The mower's left headlamp sits under the front corner of its sheet cover, where the roof's edge is cut back at 32° to the machine's width. It needs a bracket, fixed only to the roof's underside.

Datum is the lamp's axis, which is square to that edge and 45 mm below the roof's top face; the roof is 1.5 mm thick. The lamp's mounting face stands 4 mm behind the edge, 100 mm from the side corner measured along it.

The lamp has a flange 84 mm in diameter and, behind it, a barrel of 64 mm. Three M3 threads lie in the flange on a radius of 36.5 mm, the first straight up, the others at 120°; their screws come from behind. With its plug it weighs 0.26 kg.

The engine shakes it, and wet grass reaches it. 400 a year, left hand only.

The roof is the only support, so the bracket hangs from it and must not flap under the engine's vibration. A single flat plate would be welded along one line and could swing about it. I therefore fold a 40 mm flange back along the outer side by 58°. It then runs straight rearward, and its top edge gives a second weld line at an angle to the first.

The front plate is 84 mm wide, the same as the lamp's flange. Its top lies 43.5 mm above the axis, against the roof's underside. A 64.5 mm hole passes the barrel, and three 3.4 mm holes take the screws from behind.

Below the lamp the plate is rounded off on the inner side. On the outer side it runs down to 72 mm below the axis, together with the flange.

It is laser-cut from 1.5 mm DC01, the roof's own gauge, with one fold. Bare, it would rust in the wet grass, so it is painted together with the cover once it is welded on.

The model, in FreeCAD:

```python
"""Left lamp bracket. The origin is on the lamp's axis, in its mounting face; x points to the outer side, y up, and z forward along the axis."""

import math
import FreeCAD as App
import Part
from FreeCAD import Vector


def sin(degrees):
    return math.sin(math.radians(degrees))


def cos(degrees):
    return math.cos(math.radians(degrees))


def tan(degrees):
    return math.tan(math.radians(degrees))


T_SHELL = 1.52
CLEAR = {3: 3.4, 4: 4.5, 6: 6.6, 8: 9, 10: 11}  # clearance holes, ISO 273 medium
CORNER_ANGLE = 32
LAMP_DROP = 45
LAMP_D = 84
LAMP_BARREL = 64
LAMP_SCREWS = [(36.5 * sin(a), 36.5 * cos(a)) for a in (0, 120, 240)]  # from behind, into the lamp's flange


def round_corners(plate, radius, *corners):
    """Rounds the corners of a plate that lies behind the XY plane."""
    middles = [Vector(x, y, -T_SHELL / 2) for x, y in corners]
    edges = [e for e in plate.Edges if any(e.CenterOfMass.distanceToPoint(m) < 0.001 for m in middles)]
    return plate.makeFillet(radius, edges)


def make_right_lamp_bracket():
    top, side = LAMP_DROP - T_SHELL, LAMP_D / 2
    angle = 90 - CORNER_ANGLE
    radius = 2 * T_SHELL  # outside the bend
    setback = radius * tan(angle / 2)
    bend_x = -side + setback

    corners = [(bend_x, top), (bend_x, -72), (-side + 6, -72), (-18, -50), (20, -46), (side, -22), (side, top)]
    points = [Vector(x, y, 0) for x, y in corners]
    plate = Part.Face(Part.makePolygon(points + points[:1])).extrude(Vector(0, 0, -T_SHELL))
    plate = round_corners(plate, 20, (20, -46), (side, -22))

    # The flange: its bend, then its leg, drawn flat and folded back about the plate's edge
    root = Part.Face(Part.makePolygon([
        Vector(bend_x, -72, -T_SHELL),
        Vector(bend_x, top, -T_SHELL),
        Vector(bend_x, top, 0),
        Vector(bend_x, -72, 0),
        Vector(bend_x, -72, -T_SHELL),
    ]))
    bend = root.revolve(Vector(bend_x, 0, -radius), Vector(0, -1, 0), angle)
    leg = Part.makeBox(40 - setback, top + 72, T_SHELL, Vector(-side - 40, -72, -T_SHELL))
    leg = round_corners(leg, 2, (-side - 40, -72))
    leg.rotate(Vector(-side, 0, 0), Vector(0, -1, 0), angle)

    bracket = plate.multiFuse([bend, leg]).removeSplitter()

    holes = [Part.makeCylinder((LAMP_BARREL + 0.5) / 2, T_SHELL + 2, Vector(0, 0, -T_SHELL - 1))]
    for x, y in LAMP_SCREWS:
        holes.append(Part.makeCylinder(CLEAR[3] / 2, T_SHELL + 2, Vector(x, y, -T_SHELL - 1)))
    return bracket.cut(holes)


result = make_right_lamp_bracket().mirror(Vector(0, 0, 0), Vector(1, 0, 0))
Part.show(result)
```
